A tap-off box is drawn on to busbar trunking by a clamp at each end. Design the moving crosshead, which carries two claws. Distances are from the box's back face and mid-height, with the clamp home.

- **Bolt:** M10, at mid-height, 10.5 mm out from a guide cheek. It turns in place and ends 4.1 mm in front of the back face.
- **Travel:** 30 mm rearward from home, 1.5 mm forward. Locked nuts on the bolt stand 45.8 mm in front.
- **Claws:** 8 mm thick with eyes of 9 mm radius, on 8 mm pins 35 mm in front and 85 mm above and below the middle. The pins also run in slots of the cheek.
- **Jacking:** fully back, the crosshead must reach 26 mm behind the back face and push on the trunking housing, 190 mm high.
- **Load:** 2.5 kN from the bolt, shared by the claws.
- **Quantity:** 2,000 a year, used indoors.

One piece has to pull through two claws and push with its back, so I take a beam of S355 flat bar, 40 x 20 mm and 190 mm long. It is sawn, milled, tapped and zinc plated.

- **40 mm depth:** at home the beam lies from 44 to 4 mm in front of the box's back. Wound 30 mm rearward it reaches the 26 mm asked for, and 9.9 mm of thread is still engaged. Wound forward it stays 0.3 mm off the nuts.
- **Bending:** each claw pulls 1.25 kN at 85 mm. Beside the M10 thread, 1,250 × 85 / (10 × 40² / 6) = 40 MPa.
- **Forks:** slots 8.5 mm wide take the 8 mm claws. They are 21 mm deep, which leaves 2 mm behind the claw's eye, and they run right through, so a cutter passes straight across.
- **Pin holes:** 9 mm from the front face. The claws pull rearward, where 27 mm of steel backs each pin.
- **Length:** equal to the housing's height, so the push spreads over its full height.

CAD program (FreeCAD, mm):

```python
"""Crosshead. y runs rearward from its front face, which at home lies 44 mm in front of the box's back; z = 0 is mid-height."""

import FreeCAD as App
import Part
from FreeCAD import Vector

CROSSHEAD, CROSSHEAD_Y, CLEVIS = (20, 40, 190), -44, (8.5, 21)
CLAW_PIVOT = (-35, 85)
CLAW_PIN_D = 8
REAR = Vector(0, 1, 0)
RIGHT = Vector(1, 0, 0)


def holes(part, points, d, way, reach=12):
    """Holes in the part being built, to both sides of each point."""
    return part.cut([Part.makeCylinder(d / 2, 2 * reach, p - way * reach, way) for p in points])


width, depth, height = CROSSHEAD
crosshead = Part.makeBox(width, depth, height, Vector(-width / 2, 0, -height / 2))
for s in (-1, 1):
    corner = Vector(-CLEVIS[0] / 2, -depth, s * height / 2 - CLEVIS[1])
    crosshead = crosshead.cut(Part.makeBox(CLEVIS[0], 3 * depth, 2 * CLEVIS[1], corner))
pins = [Vector(0, CLAW_PIVOT[0] - CROSSHEAD_Y, s * CLAW_PIVOT[1]) for s in (-1, 1)]
crosshead = holes(crosshead, pins, CLAW_PIN_D, RIGHT)
crosshead = holes(crosshead, [Vector(0, 0, 0)], 10, REAR, depth)

result = crosshead.removeSplitter()
Part.show(result)
```
